Inside a robot's wrist, a small shaft takes the turn of a mitre gear to the reducer that rotates the tool. Positions are along the shaft, from the point where the two gears' axes cross.

1. The gear is bored 6 mm. Its bore runs from 6.2 to 17.9 mm, and an M3 set screw sits at 14.5 mm.
2. Two ball bearings, 8 × 16 × 5 mm, stand at 21 to 26 mm and at 32 to 37 mm. The first must locate the shaft.
3. The reducer's rotor has a 7.99 mm bore from 37 to 47.5 mm, and nothing but its fit holds it.
4. Peak torque is 0.23 N·m in both directions, at 6,000 rpm.
5. The gear's distance from the crossing must not change in service.

We build 1,000 wrists a year, with one shaft in each.

Fits matter more than strength here. At the 6 mm end, 0.23 N·m gives less than 10 MPa in torsion. I turn the shaft from C45 and grind the seats, since a few micrometres decide whether the rotor holds.

One collar, 10 mm across, fills the space from 17.9 to 21 mm. The gear's back rests on one side and the first bearing's inner ring on the other, so a single turned length fixes the gear's distance. The collar is small enough to stay clear of the bearing's outer ring.

From there a single 8.005 mm diameter runs to the end at 47.5 mm. It is a light press in the bearings' inner rings, and 0.015 mm tight in the rotor's bore. The gear's seat is 5.97 mm, so the gear slides on, and its set screw bears on a flat 0.5 mm deep. The flat also keeps the screw's burr off the bore when the gear is pulled.

The model, in CadQuery:

```python
"""J6 input shaft."""

import cadquery as cq

LEAD_IN = 0.5
PLAY = 0.03
K5 = 0.005
BEARING = {"688": (8, 16, 5)}
FLAT = 0.5
MITRE_BACK = 17.9
MITRE_BORE = 6
MITRE_SCREW = 14.5
DRUM_SPIGOT = (22, 21)
J6_SEAT = 42

d, end = BEARING["688"][0], J6_SEAT + 5.5

# The collar, with the gear seat below it and the bearing seat above it
piece = (
    cq.Workplane("XY", origin=(0, 0, MITRE_BACK))
    .circle(10 / 2)
    .extrude(DRUM_SPIGOT[1] - MITRE_BACK)
    .faces("<Z")
    .chamfer(0.3)
    .faces("<Z")
    .workplane()
    .circle((MITRE_BORE - PLAY) / 2)
    .extrude(MITRE_BACK - 6)
    .faces("<Z")
    .chamfer(LEAD_IN)
    .faces(">Z")
    .workplane()
    .circle((d + K5) / 2)
    .extrude(end - DRUM_SPIGOT[1])
    .faces(">Z")
    .chamfer(LEAD_IN)
)

# The flat that a set screw bears on.
flat_cut = (
    cq.Workplane("YZ", origin=(MITRE_BORE / 2 - FLAT, 0, MITRE_SCREW))
    .rect(18, 2 * 2.8)
    .extrude(1 + FLAT)
)

result = piece.cut(flat_cut)
```
